A lithium-ion pack of 130 × 70 × 40 mm and 720 g lies flat on a robot's belly hatch, a 2 mm aluminium sheet that drops out from below. We need something that keeps the pack on the hatch in every attitude, upside down included, where it pulls with 7.1 N.

Origin: the middle of the pack's footprint on the hatch; x along the 130 mm side. Two plugs stand on the pack's +y face. They lie between x = −23 and +22 and reach 26 mm above the hatch, and must be pulled off with the pack in place.

The hatch may have holes, worked from its underside. Room is ±80 mm in x, ±39 mm in y, and 50 mm in height. Three a year.

At three a year, a hood with bosses and openings is best printed in nylon powder: no tool, and PA12 takes thread-forming screws. The hood goes over the pack, and the hatch forms the sixth side.

Inside it measures 130.6 × 70.6 × 40.3, so the pack slips in with 0.3 mm at each side. Walls and top are 2.5 mm, making the body 135.6 × 75.6 × 42.8 and leaving about 1 mm in y.

Since y is the tight direction, the four screw bosses stand at the ends, at x = ±71.5, y = ±28. They are 12 mm high, with 2.3 mm pilots for 2.9 mm screws driven up through the hatch.

An opening 50 wide and 32 high in the +y wall frees both plugs. The top has two windows of 48 × 50, with a 12 mm strap between them.

CAD program (CadQuery, mm):

```python
"""Battery box."""

import cadquery as cq

BATTERY = (130, 70, 40)
BATTERY_SCREWS = (71.5, 28)
PILOT = {2.2: 1.75, 2.9: 2.3}  # pilot of each thread-forming screw

BOX_SCREWS = [(s * BATTERY_SCREWS[0], t * BATTERY_SCREWS[1]) for s in (-1, 1) for t in (-1, 1)]

LOW = (True, True, False)

(l, w, h), wall = BATTERY, 2.5

windows = (
    cq.Sketch()
    .rarray(60, 1, 2, 1)
    .rect(48, w - 20)
    .reset()
    .vertices()
    .fillet(6)
)
leads = cq.Workplane("XY", origin=(0, w / 2 - 1, 0)).box(
    50, w / 2 + 1, h - 8, centered=(True, False, False)
)

box = (
    cq.Workplane("XY")
    .box(l + 2 * wall + 0.6, w + 2 * wall + 0.6, h + wall + 0.3, centered=LOW)
    .edges("|Z")
    .fillet(3)
    .union(cq.Workplane("XY").pushPoints(BOX_SCREWS).circle(9 / 2).extrude(12))
    .cut(cq.Workplane("XY").box(l + 0.6, w + 0.6, h + 0.3, centered=LOW))
    .cut(cq.Workplane("XY", origin=(0, 0, h)).placeSketch(windows).extrude(2 * wall))
    .cut(leads)  # for the leads
    .cut(cq.Workplane("XY").pushPoints(BOX_SCREWS).circle(PILOT[2.9] / 2).extrude(10))
)

result = box
```
